- Takes torque from a gearmotor inside a robot's hull to a chain sprocket inside its track's loop, just outside the track frame.
- All positions run outward from the motor's face.
- Motor: hollow output, 19 mm bore with a 6 mm keyway, open from 1 to 31 mm behind the face.
- Two 6004 bearings (20 x 42 x 12) at 0.5 to 12.5 and 145 to 157 mm; the housing's bore between them is 25 mm.
- Lip seal for a 20 mm shaft at 161.5 to 168.5 mm.
- Sprocket: 16 mm bore, 5 mm keyway, from 171 to 192 mm, with its teeth centred at 186.5. It must come off for service.
- Torque 16 N m lasting, 29 N m peak, both ways; up to 2,330 rpm. Peak chain pull 1,360 N.
- Salt slush beyond the seal. 400 a year.

Chain pull on the overhung end decides the strength. It acts 35.5 mm outside the outer bearing's middle: 48 N m, or 61 MPa in a 20 mm shaft. At the step to 16 mm it is 21 N m and 52 MPa, with 36 MPa of torsion before the keyway's effect. C45 carries this and can be hardened under the seal.

The shaft is turned from bright bar and ground. It steps from 19 to 20, 24, 20 and 16 mm, so the bearings are pressed on from either end. The 24 mm middle fills the space between them, and its shoulders locate both inner rings. The outer 20 mm journal runs on under the seal and ends as the sprocket's shoulder.

The shaft stops 1 mm inside the sprocket's face. A washer under an M6 screw in the tapped end therefore clamps the sprocket and not the shaft. Two closed keyways are milled for parallel keys. Zinc plating resists the slush. Both 20 mm journals are masked from it: zinc would tighten the bearings' fit, and wear off under the seal's lip. That leaves 2.5 mm of bare steel in the slush between seal and sprocket, where rust would creep under the lip. This gap must be packed with waterproof grease at assembly, and again whenever the sprocket comes off.

The model, in build123d:

```python
"""Jackshaft. Z is the robot's x, outward from its middle; the motor's face is at z = 171."""

import math
from build123d import *

def tan(a): return math.tan(math.radians(a))


PITCH = {3: 0.5, 4: 0.7, 5: 0.8, 6: 1, 8: 1.25, 10: 1.5, 12: 1.75, 16: 2, 20: 2.5}
LEAD_IN = 0.5
HULL_X = 180
HULL_T = 2
HULL_IN = HULL_X - HULL_T
TUB_T = 2
TUB_X = HULL_IN
TUB_IN = TUB_X - TUB_T
DOUBLER_T = 5
TRACK_X = 278
HOUSING_END_U = 62
SHAFT_START, SHAFT_END, SHAFT_D, MOTOR_BORE, PINION_BORE, SHAFT_TAP = 143, 362, 24, 19, 16, 20  # x
KEYS = [(156.5, 6, 22, MOTOR_BORE), (352.5, 5, 16, PINION_BORE)]  # DIN 6885: middle x, width, length, shaft
BEARINGS = {"6003": (17, 22.8, 35, 10), "6004": (20, 27, 42, 12), "6201": (12, 18.4, 32, 10)}  # bore, inner ring, outside, width


def spin(points, on=Plane.XY, mode=Mode.ADD):
    """Revolves an outline of (radius, z) about the plane's normal; a third number rounds that corner."""
    revolve(Plane(on.origin, on.x_dir, -on.y_dir) * outline(points), Axis(on.origin, on.z_dir), mode=mode)


def shaft(z, *steps, edge=LEAD_IN):
    """Turned steps of (diameter, length) from z upward; each outer corner is chamfered where the step is higher than 1.5 edges."""
    radii, points = [0, *(d / 2 for d, _ in steps), 0], [(0, z)]
    for before, r, after, (_, length) in zip(radii, radii[1:], radii[2:], steps):
        points += [(r - edge, z), (r, z + edge)] if r - before > 1.5 * edge else [(r, z)]
        z += length
        points += [(r, z - edge), (r - edge, z)] if r - after > 1.5 * edge else [(r, z)]
    spin(points + [(0, z)])


def pilot_depth(d, depth):
    """How deep the drill's point goes under a blind thread."""
    return depth + 3 * PITCH[d] + (d - PITCH[d]) / 2 / tan(59)


def tapped(mouth, outward, d, depth):
    """A blind tapped hole with its countersink and the drill's point."""
    core = (d - PITCH[d]) / 2
    spin([(0, 0), (d / 2 + LEAD_IN, 0), (d / 2, -LEAD_IN), (d / 2, -depth), (core, -depth), (core, -depth - 3 * PITCH[d]), (0, -pilot_depth(d, depth))], Plane(mouth, z_dir=outward), Mode.SUBTRACT)


def outline(points, radius=0):
    """A closed polygon as a face; a third number in a point rounds that corner, radius all others."""
    turn = sum(a[0] * b[1] - a[1] * b[0] for a, b in zip(points, [*points[1:], points[0]]))
    face = Face(Wire.make_polygon([p[:2] for p in (points if turn > 0 else points[::-1])]))
    for p in points:
        if r := p[2] if len(p) > 2 else radius:
            face = face.fillet_2d(r, [face.vertices().sort_by_distance((*p[:2], 0))[0]])
    return face


MOTOR_X = TUB_IN - DOUBLER_T
HOUSING_START, HOUSING_END = MOTOR_X + 0.5, TRACK_X + HOUSING_END_U
SEAL_W = 7
HOUSING_RING_X = HOUSING_END - SEAL_W - 5  # a circlip holds the outer bearing, and with it the shaft
BEARING_X = (HOUSING_START, HOUSING_RING_X - BEARINGS["6004"][3])
PINION_X = HOUSING_END + 2


def keyway_floor(w, d): return d / 2 - w / 2 - 0.5


JOURNAL_D, JOURNALS = BEARINGS["6004"][0] + 0.01, [(HOUSING_START - 1, BEARING_X[0] + BEARINGS["6004"][3]), (BEARING_X[1], PINION_X)]


def turned_jackshaft(journal):
    ends = [SHAFT_START, *JOURNALS[0], *JOURNALS[1], SHAFT_END]
    shaft(SHAFT_START, *zip((MOTOR_BORE - 0.02, journal, SHAFT_D, journal, PINION_BORE - 0.02), (b - a for a, b in zip(ends, ends[1:]))))


with BuildPart() as part:
    turned_jackshaft(JOURNAL_D)
    tapped((0, 0, SHAFT_END), (0, 0, 1), 6, SHAFT_TAP)
    for at, w, length, d in KEYS:
        with BuildSketch(Plane((keyway_floor(w, d), 0, at), (0, 0, 1), (1, 0, 0))):
            SlotOverall(length, w)
        extrude(amount=w, mode=Mode.SUBTRACT)

result = part.part
```
